Sixty grippers in each machine lower themselves over bottle caps. You are designing the ring that closes the bottom of one gripper and guides the cap in.

Heights are from the ring's lower face.

- **Holder above:** M48 x 1.5 outside thread from 14.5 to 27 mm, with its flat foot at 14.5 mm.
- **Rubber liner:** 34 mm bore. Its flange is 46 mm across and 2.9 mm thick when free, and must be squeezed to 2.5 mm against the foot. From the flange a bead hangs 3.5 mm down, 42.6 mm inside diameter.
- **Bottle cap:** 30 mm across; it may arrive 10 mm off centre.
- **Next gripper:** 64 mm away, centre to centre.

Air at 0.25 MPa behind the liner pushes the ring off with up to 210 N. Drink may splash it. The liner is a wearing part, so the ring must come off by hand. We need 1,800 a year.

A cap that is 10 mm off centre reaches 25 mm from the axis. The mouth is therefore 51 mm across, and a cone narrows it to about 35 mm over 10.5 mm of height. The outside is 54 mm, or 56 mm over its ribs, which leaves 8 mm between neighbouring rings.

A ledge at 12 mm presses the flange against the holder's foot. No shoulder stops the ring there: the fitter turns it a quarter turn past first touch, which brings the ledge to 2.5 mm below the foot and squeezes the flange by 0.4 mm, or 14 %. A groove 3.5 mm deep shuts in the liner's bead, so air pressure can't draw the flange inward.

Acetal slides well on caps, doesn't rust and takes a clean thread. At 1,800 a year a mould pays. The cone opens downward and the bore upward, so a plain two-part tool releases the ring, helped by a slight taper outside, which the ribs share. The M48 thread is cut on the lathe afterwards, which saves an unscrewing core. The wall outside the thread is 3 mm.

A smooth ring would not come off by hand. The squeezed flange, some 300 mm² of rubber at about 0.8 MPa, loads ledge and thread with roughly 240 N. With the same friction everywhere, fingers would have to pinch a smooth 54 mm outside with about 220 N to turn it; they manage about 100 N. The outside therefore has twelve upright ribs, 1 mm high and up to 2 mm wide, over its full height. At a friction of 0.2 the ring takes 220 N x 54 mm x 0.2, or 2.4 N m, to turn. At the ribs, 28 mm from the axis, that is about 85 N: some 43 N sideways from the thumb and as much from the fingers, less than half of their pinch, and now against edges.

The holder hangs on a round stem that turns freely, so the other hand must hold it against the same 2.4 N m. Its designer is asked for twelve ribs of the same height and width on the holder's outside, from 28 mm upward, just clear of the ring.

CAD program (build123d, mm):

```python
"""Cup ring. A quarter turn past first touch squeezes the liner's flange by 14 % and shuts its bead in; the cone gathers a cap from 10 aside. Fingers turn it by its ribs."""

from collections import defaultdict
from build123d import *

CUP_THREAD = (48, 1.5)
RING_D = 54
RING_H = 27
RING_LEDGE = 12
RING_MOUTH = 51
LINER_BORE = 34
LINER_FLANGE = 46
LINER_BEAD = (42.6, 3.5)
RIBS = 12
RIB_H = 1
RIB_W = (1.5, 2)  # at the ring's lower and upper face: the ribs taper with the ring, to leave the mould
HOLES = defaultdict(list)


def tap_drill(hole):
    """Diameter and depth of the drilled hole under a thread."""
    return round(hole.d - hole.pitch + 0.01, 1), hole.depth + 2 * hole.pitch


def screw_holes(piece):
    """Cuts the piece's hole series into the part that is being built."""
    cutters = []
    for hole in HOLES[piece]:
        mouth = Plane(hole.at, z_dir=hole.along)
        cutters.append(Solid.make_cylinder(hole.d / 2, hole.depth, mouth))
        if hole.pitch:
            d, depth = tap_drill(hole)
            cutters.append(Solid.make_cylinder(d / 2, depth, mouth))
    if cutters:
        add(cutters, mode=Mode.SUBTRACT)


BEAD_Z = RING_LEDGE - LINER_BEAD[1]
BEAD_FLANK = [(LINER_BEAD[0] / 2, BEAD_Z), (LINER_BEAD[0] / 2 - 0.1, RING_LEDGE)]
RING_PROFILE = [(RING_MOUTH / 2, 0), (RING_D / 2 - 0.3, 0), (RING_D / 2, RING_H), (CUP_THREAD[0] / 2, RING_H), (CUP_THREAD[0] / 2, RING_LEDGE), (LINER_FLANGE / 2 + 0.1, RING_LEDGE),
                (LINER_FLANGE / 2, BEAD_Z), *BEAD_FLANK, (LINER_BORE / 2 + 0.5, RING_LEDGE), (LINER_BORE / 2 + 0.6, RING_LEDGE - 1.5)]
piece = "Cup ring"
profile = RING_PROFILE

with BuildPart() as rib:
    for (r, z), width in zip(RING_PROFILE[1:3], RIB_W):  # half of its depth is sunk in the wall
        with BuildSketch(Plane.XY.offset(z)):
            with Locations((r, 0)):
                Rectangle(2 * RIB_H, width)
    loft()

with BuildPart() as body:
    with BuildSketch(Plane.XZ):
        Polygon(*profile, align=None)
    revolve(axis=Axis.Z)
    with PolarLocations(0, RIBS):
        add(rib.part)
    screw_holes(piece)

result = body.part
```
